One screwed cap has to hold a gas damper together. It presses on the rod guide, clamping the parts beneath, and takes 10 kN more when the damper tops out.

Datum is the guide's top face. The outer tube is 50 mm outside and ends 9 mm above it, threaded M47 x 1 inside for its last 11 mm. The 18 mm rod passes through the middle. Its seal stands 2 mm proud of the datum, within a 21 mm circle, and must not be touched. On top of the cap lies a loose plastic disc, 45 mm across, with an 18.5 mm bore and a hub 24.5 mm outside. The bump stop presses it down with up to 7 kN, so both hub and rim need support.

Tightening torque is 130 N·m, on the bench. The top is exposed to damp and salt. 12,000 a year.

This is a lathe part with a fine thread, so I choose free-cutting steel 11SMnPb30, turned, drilled and zinc plated.

The cap must clamp the guide, not the tube. Its 50 mm flange starts 10 mm above the datum, leaving 1 mm over the tube's end, so it can never seat first. Below it are a 2 mm relief and 8 mm of thread. With about 14 kN of clamp and 10 kN of stop load, the thread shears at roughly 47 MPa.

Underneath, a recess 24 mm across and 3 mm high clears the seal. Above it the bore narrows to 19.5 mm: free of the rod, yet with 2.5 mm of steel under the disc's hub.

The top must stay flat for that disc, so there is no hexagon. Four 4 mm holes on a 35 mm circle take a pin wrench; at 130 N·m each pin carries 1.9 kN.

The model, in FreeCAD:

```python
"""Top cap. Screws into the outer tube at 130 N m, with thread locker, and clamps guide, inner tube and base valve."""

import math

import FreeCAD as App
import Part
from FreeCAD import Vector

edge = 0.5
top_d = 50
cap_thread_d = 47
cap_thread_len = 10
cap_t = 3
cap_bore, lip_room_d, lip_room_h = 19.5, 24, 3  # the cap reaches over the seal's dust lip and carries the vent disc's hub
cap_relief_d = 45.4
cap_relief_w = 2
wrench_holes, wrench_hole_d, wrench_circle, wrench_depth = 4, 4, 35, 5

t, root, r = cap_thread_d / 2, cap_relief_d / 2, top_d / 2
relief, top = cap_thread_len - cap_relief_w, cap_thread_len + cap_t
profile = [
    (cap_bore / 2, lip_room_h), (lip_room_d / 2, lip_room_h), (lip_room_d / 2, 0),
    (root, 0), (t, t - root), (t, relief), (root, relief), (root, cap_thread_len),
    (r, cap_thread_len), (r, top - edge), (r - edge, top), (cap_bore / 2, top)]
wire = Part.makePolygon([Vector(x, 0, z) for x, z in profile + profile[:1]])
cap = Part.Face(wire).revolve(Vector(0, 0, 0), Vector(0, 0, 1), 360)

holes = []
for i in range(wrench_holes):
    a = 2 * math.pi * i / wrench_holes
    pos = Vector(wrench_circle / 2 * math.cos(a), wrench_circle / 2 * math.sin(a), top - wrench_depth)
    holes.append(Part.makeCylinder(wrench_hole_d / 2, wrench_depth, pos))
cap = cap.cut(holes)

result = cap
Part.show(result)
```
